Shelf for electronics in a robot's tower, used at three heights. It also braces the lift mast. x runs rearward, y across; y = 0 is midway between the posts.

- Slotted posts, 30 mm square: centres at x = -100 and 200, inner faces at y = ±175.
- Mast: slotted front face at x = 120, 40 mm wide, centred on y = 11. The brace passes 100 N along x.
- Lifts run behind x = 39 within y = ±154. Only the brace and two holders may enter.
- Holders for upright cable guides: at x = 45, y = ±133, each for one M4 screw and nut.
- Equipment, up to 2 kg a shelf: control board, holes 90 x 60 around (-45, 90); mounting rail (-45, ±145); computer (-20, -102.5) and (-20, -7.5); camera bracket (-94, ±8); speaker feet (-106, ±45).
- Cooling air rises through it; leads are tied along its sides.
- 180 a year.

The three heights carry different equipment, but one sheet has room for every hole. I put all the patterns in one tray, so the shop makes 180 of one piece.

It is laser cut from 2 mm aluminium 5052 and bent. Side flanges 30 mm deep lie against the posts and stiffen the shelf, and a 14 mm lip stiffens the front. Behind x = 39 only two side strips run on to the rear posts, so the lifts pass freely.

A 40 mm wide strip reaches back to the mast and turns down against it. Its screw sits 20 mm below the sheet, so 100 N bends the strip with 2,000 N mm. On 40 x 2² / 6 = 26.7 mm³ that is 75 MPa, well under yield. Two 30 mm strips hold the cable guides in the same way. Their holes are 4.5 mm, though a bend places them too: the bearing face of an M4 nut may be only 5.9 mm across, so it could pull into a 6 mm hole. The shelf slides along the slotted posts and mast until these holes meet those of the guides.

The frame screws are M5 in 6 mm holes, because bends place them. Two windows pass air, and holes in the side flanges take cable ties.

The part in build123d (millimetres):

```python
"""Tray."""

import math
from build123d import *

UP = (0, 0, 1)
FRONT = (-1, 0, 0)
REAR = (1, 0, 0)
TRAIL = (0, 1, 0)
SIDES = (1, -1)
CLEAR = {3: 3.4, 4: 4.5, 5: 5.5, 6: 6.6, 8: 9}
LOOSE = 6  # holes for M5 where a bend places them
SHEET = 2


def corners(dx, dy, x=0, y=0):
    return [(x + i * dx, y + k * dy) for k in SIDES for i in SIDES]


SPEAKER_FEET = [(-106, 45), (-106, -45)]
POST, POST_X, POST_Y = 30, (-100, 200), 190
INNER_Y = POST_Y - POST / 2
MAST = (80, 40)
MAST_X = 120
MAST_Y = 11
TRAY_FLANGE = 30
TRAY_SCREW = 20
TRAY_BAY = (39, 154)
TRAY_WINDOWS = [(-78, -12, 15, 130), (-100, -35, -130, -60)]  # for cooling air
CHAIN_X = 172
CHAIN_Y = 133
CHAIN_OFF = 12.5
CHAIN_R = 50
BRACKET_SCREWS = [(18, 8), (18, -8)]
CHANNEL = (30, 20, 680)
CHANNEL_X = CHAIN_X - 2 * CHAIN_OFF - 2 * CHAIN_R - SHEET
STANDOFF_D = 4.2
CONTROL_HOLES = corners(45, 30)
CONTROL_AT = (-45, 90)
DIN_X = -45
DIN_SCREW_Y = 145
COMPUTER_AT = (-20, -55)
COMPUTER_SCREWS = [(0, 47.5), (0, -47.5)]
CHIN_CAMERA_X = -112


def at(x, y, z, out=UP):
    """A place whose z points along out, and whose x lies as nearly rearward as it can."""
    out = Vector(out).normalized()
    along = Vector(TRAIL) if abs(out.X) > 0.95 else Vector(REAR)
    return Plane((x, y, z), x_dir=along - out * along.dot(out), z_dir=out).location


def level(points, z, out=UP):
    return [at(x, y, z, out) for x, y in points]


def shifted(points, x, y):
    return [(x + u, y + v) for u, v in points]


def each(places, inner):
    return [p * q for p in places for q in inner]


def block(x0, x1, y0, y1, z0, z1, mode=Mode.ADD):
    with Locations(((x0 + x1) / 2, (y0 + y1) / 2, (z0 + z1) / 2)):
        Box(abs(x1 - x0), abs(y1 - y0), abs(z1 - z0), mode=mode)


def field(x0, x1, y0, y1, mode=Mode.ADD):
    with Locations(((x0 + x1) / 2, (y0 + y1) / 2)):
        Rectangle(abs(x1 - x0), abs(y1 - y0), mode=mode)


def outline(points, mode=Mode.ADD):
    turn = sum(a[0] * b[1] - b[0] * a[1] for a, b in zip(points, [*points[1:], points[0]]))
    Polygon(*(points if turn > 0 else points[::-1]), align=None, mode=mode)


def rod(d, z0, z1, places=(Location(),), mode=Mode.ADD):
    with Locations(*each(places, [Pos(0, 0, (z0 + z1) / 2)])):
        Cylinder(d / 2, abs(z1 - z0), mode=mode)


def bore(places, d, depth, above=0):
    rod(d, -depth, above, places, Mode.SUBTRACT)


def near(vertices, points):
    return [v for v in vertices if any(math.dist((v.X, v.Y), p) < 0.01 for p in points)]


def folded(plane, points, t, radius=None):
    """The section of a bent strip: the metal lies to the left of the line through the points."""
    radius, line = radius or t, [Vector(*p) for p in points]
    ways = [(b - a).normalized() for a, b in zip(line, line[1:])]
    lefts = [Vector(-w.Y, w.X) for w in ways]
    other = [p + (a + b) * (t / (1 + a.dot(b))) for p, a, b in zip(line, [lefts[0], *lefts], [*lefts, lefts[-1]])]
    with BuildSketch(plane) as s:
        outline([(p.X, p.Y) for p in line + other[::-1]])
        for a, b, p, q in zip(ways, ways[1:], line[1:], other[1:]):
            outer, inner = (p, q) if a.cross(b).Z > 0 else (q, p)
            fillet(near(s.vertices(), [(outer.X, outer.Y)]), radius + t)
            fillet(near(s.vertices(), [(inner.X, inner.Y)]), radius)
    return s.sketch


def tray_screws():
    return [at(x, side * (INNER_Y - SHEET), -TRAY_SCREW, (0, -side, 0)) for side in SIDES for x in POST_X] + [at(MAST_X - SHEET, MAST_Y, -TRAY_SCREW, FRONT)]


def channel_screws():
    return [at(CHANNEL_X + SHEET, side * CHAIN_Y, -TRAY_SCREW, REAR) for side in SIDES]


front, z = POST_X[0] - POST / 2 - 3, -TRAY_FLANGE
with BuildPart() as p:
    extrude(folded(Plane.YZ.offset(front + 8), [(INNER_Y, z), (INNER_Y, 0), (-INNER_Y, 0), (-INNER_Y, z)], SHEET), POST_X[1] + 5 - front)
    block(TRAY_BAY[0], 300, -TRAY_BAY[1], TRAY_BAY[1], z, 0, Mode.SUBTRACT)  # the lifts run here
    extrude(folded(Plane.XZ, [(front + 10, 0), (front, 0), (front, -14)], SHEET), INNER_Y - 10, both=True)
    extrude(folded(Plane.XZ.offset(-MAST_Y), [(MAST_X, z), (MAST_X, 0), (TRAY_BAY[0] - 5, 0)], SHEET), MAST[1] / 2, both=True)  # stays the mast
    for side in SIDES:  # hold the chain guides
        extrude(folded(Plane.XZ.offset(side * CHAIN_Y), [(CHANNEL_X, z), (CHANNEL_X, 0), (TRAY_BAY[0] - 5, 0)], SHEET), CHANNEL[0] / 2, both=True)
    with BuildSketch() as s:
        for window in TRAY_WINDOWS:
            field(*window)
        fillet(s.vertices(), 10)
    extrude(amount=-SHEET, mode=Mode.SUBTRACT)
    bore(tray_screws(), LOOSE, SHEET)
    bore(level(shifted(CONTROL_HOLES, *CONTROL_AT), 0), STANDOFF_D, SHEET)
    bore(level([(DIN_X, side * DIN_SCREW_Y) for side in SIDES] + shifted(COMPUTER_SCREWS, *COMPUTER_AT), 0), CLEAR[4], SHEET)
    bore(level(shifted(BRACKET_SCREWS, CHIN_CAMERA_X, 0) + SPEAKER_FEET, 0), CLEAR[4], SHEET)
    bore(channel_screws(), CLEAR[4], 2 * SHEET)  # an M4 nut would pull into a loose hole
    bore([at(x, side * INNER_Y, -TRAY_SCREW, (0, side, 0)) for side in SIDES for x in range(-70, 111, 45)], 6, SHEET)  # for cable ties

result = p.part
```
